Where a live 3 mm rivet passes through the earthable steel lid of a capacitor, this part insulates it, carries the terminal and keeps that from turning under 0.34 N·m. From the top of the lid's flat boss, 0.3 mm thick, the terminal's underside is 5.4 mm up; it is a cross of four upright blades 6.35 mm wide and 10.8 mm over their outer faces, and nothing may rise more than 1.5 mm above that underside. The lid's hole is 6.4 mm wide with four slots, 1.8 mm wide and 8.2 mm across; a gasket below lies against the lid's underside; it has a pocket for this part, 6.2 mm wide with four slots, 1.6 mm wide and 8 mm across, whose floor is 1.3 mm under the boss's top, and from there it sends a 4.4 mm neck up round the rivet to 2.7 mm. The surface path in air must be 6 mm, the next pole is 20.62 mm away, the lid's rim wall is 11.1 mm from the axis, and 80,000 a year are wanted.

Live metal and a plug that twists ask for a stiff, flame-retardant plastic, so I mould it in glass-filled PBT.

It is a cup, 18.4 mm across, which leaves 1.9 mm to the rim wall. Its lip rises 1.5 mm above the terminal's seat and lengthens the outer path. Inside, the path follows the gasket's neck: 1.0 + 0.9 + 4.0 + 0.7 = 6.6 mm from lid to rivet.

Four posts, 1.2 mm high, stand between the blades with 0.1 mm of play. They pass the twist to four keys on the spigot, which sit in the lid's slots with the same play.

The terminal rests on a hub round the rivet. Outside the hub I core out a groove 2.4 mm deep, so that the wall between the posts stays near 2 mm. The outside narrows from its widest band down to a 9 mm seat, so the mould parts at that band.

CAD program (FreeCAD, mm):

```python
"""Bushing. A cup that lengthens the creepage path. Its spigot is keyed in the cover, and four posts stand between the blades."""

from math import radians, tan
import FreeCAD as App
import Part
from FreeCAD import Vector

CAN_H = 98.5
DECK_Z = CAN_H - 4
BOSS_H = 1.5
BLADE_W = 6.35
TERMINAL_Z = 101.4
BUSHING_R, BUSHING_RIM_H, BUSHING_BAND, BUSHING_WALL, BUSHING_SEAT, BUSHING_EDGE = 9.2, 1.5, 2.5, 1.6, 4.5, 0.4
BUSHING_Z = DECK_Z + BOSS_H
HUB_R, CORING_R, CORING_FLAT, CORING_DEPTH, SPIGOT_R, SPIGOT_H = 3.3, 7.2, 1.1, 2.4, 3.1, 1.3
KEY_R, KEY_W, KEY_PLAY, POST_R, POST_H = 4, 1.6, 0.1, 5.4, 1.2  # these lock the terminal against 0.34 N m
NECK_R = 2.2
NECK_H = 4
RIVET_HOLE = 3.2
DRAFT = 1
SLOPE = tan(radians(DRAFT))


def keyed_spigot(play=0):
    """A bushing's spigot with its four keys."""
    length, width = 2 * (KEY_R + play), KEY_W + 2 * play
    key = Part.makeBox(length, width, SPIGOT_H, Vector(-length / 2, -width / 2, -SPIGOT_H))
    key = key.makeFillet(KEY_PLAY + play, [e for e in key.Edges if e.BoundBox.ZLength > SPIGOT_H / 2])
    core = Part.makeCylinder(SPIGOT_R + play, SPIGOT_H, Vector(0, 0, -SPIGOT_H))
    return core.multiFuse([key, key.rotated(Vector(0, 0, 0), Vector(0, 0, 1), 90)]).removeSplitter()


def revolved(points):
    """The solid that a closed (radius, height) profile sweeps around Z."""
    section = Part.makePolygon([Vector(r, 0, z) for r, z in points + points[:1]])
    return Part.Face(section).revolve(Vector(0, 0, 0), Vector(0, 0, 1), 360)


def circles_at(shape, z):
    """The circular edges of a shape at one height."""
    return [e for e in shape.Edges if isinstance(e.Curve, Part.Circle) and abs(e.CenterOfMass.z - z) < 0.01]


floor = TERMINAL_Z - BUSHING_Z
rim, root = floor + BUSHING_RIM_H, floor - CORING_DEPTH
spigot = keyed_spigot()

hollow = revolved([(0, floor), (HUB_R, floor), (HUB_R + CORING_DEPTH * SLOPE, root), (HUB_R + CORING_FLAT, root),
                   (CORING_R, floor), (BUSHING_R - BUSHING_WALL, rim), (0, rim)])
hollow = hollow.makeFillet(BUSHING_EDGE, circles_at(hollow, root))
grid = BLADE_W + 2 * KEY_PLAY + BUSHING_R
posts = Part.makeCompound([
    Part.makeBox(BUSHING_R, BUSHING_R, floor + POST_H, Vector(x - BUSHING_R / 2, y - BUSHING_R / 2, 0))
    for x in (-grid / 2, grid / 2) for y in (-grid / 2, grid / 2)])
posts = posts.cut(Part.makeCylinder(POST_R, floor + POST_H))
hollow = hollow.cut(posts)

bushing = revolved([(0, 0), (BUSHING_SEAT, 0), (BUSHING_R, rim - BUSHING_BAND), (BUSHING_R, floor),
                    (BUSHING_R - BUSHING_RIM_H * SLOPE, rim), (0, rim)])
bushing = bushing.makeFillet(BUSHING_EDGE, circles_at(bushing, rim))
bushing = bushing.cut(hollow).fuse(spigot)
bottom = Vector(0, 0, -SPIGOT_H)
bushing = bushing.cut(Part.makeCylinder(NECK_R, NECK_H, bottom))
bushing = bushing.cut(Part.makeCylinder(RIVET_HOLE / 2, SPIGOT_H + rim, bottom))

result = bushing.removeSplitter()
Part.show(result)
```
